On a 12 mm shaft, this ring keeps a belt pulley 4 mm away from a 6001 ball bearing, and everything on the shaft is drawn together by one M5 screw with about 3 kN. It turns with the shaft inside a fixed 25 mm bore, and must touch only the bearing's inner ring, which is 17.1 mm across outside and has the standing outer ring 0.1 mm beyond it; the pulley's boss is 18 mm across. One is needed for each cleaning robot, 1,000 a year, in a place that can get damp.

The ring only passes on a clamping force, but it must do so squarely and without rubbing on the standing ring. It is turned from aluminium bar and faced to 4 mm.

The bore is 12.2 mm, an easy slide on the shaft. The outside is 17 mm, which gives the pulley's boss a broad seat and stays 4 mm clear of the fixed bore. At full diameter the ring would come within 0.15 mm of the bearing's outer ring. So that end is chamfered by 1 mm, down to 15 mm.

The chamfered end is the weakest place. Its area is 0.785 x (15² - 12.2²) = 60 mm², so 3 kN gives 50 MPa, far below the yield point of 6061-T6. Steel would gain nothing here, and could rust.

The model, in CadQuery:

```python
"""Short spacer."""

import cadquery as cq

PLATE_T = 3
HOOD_Y = (-229, 209)
DRIVE_Y = HOOD_Y[1] + PLATE_T  # outside of the drive plate
SEAL = (15, 28, 5)  # rotary shaft seal
PULLEY_Y = DRIVE_Y + 1

COLLAR_D = SEAL[0]
SPACER_D = 17
length = PULLEY_Y - HOOD_Y[1]

# (radius, z) profile, turned about z
result = (
    cq.Workplane("XZ")
    .polyline(
        [
            (6.1, 0),
            (COLLAR_D / 2, 0),
            (SPACER_D / 2, (SPACER_D - COLLAR_D) / 2),
            (SPACER_D / 2, length),
            (6.1, length),
        ]
    )
    .close()
    .revolve(360, (0, 0, 0), (0, 1, 0))
)
```
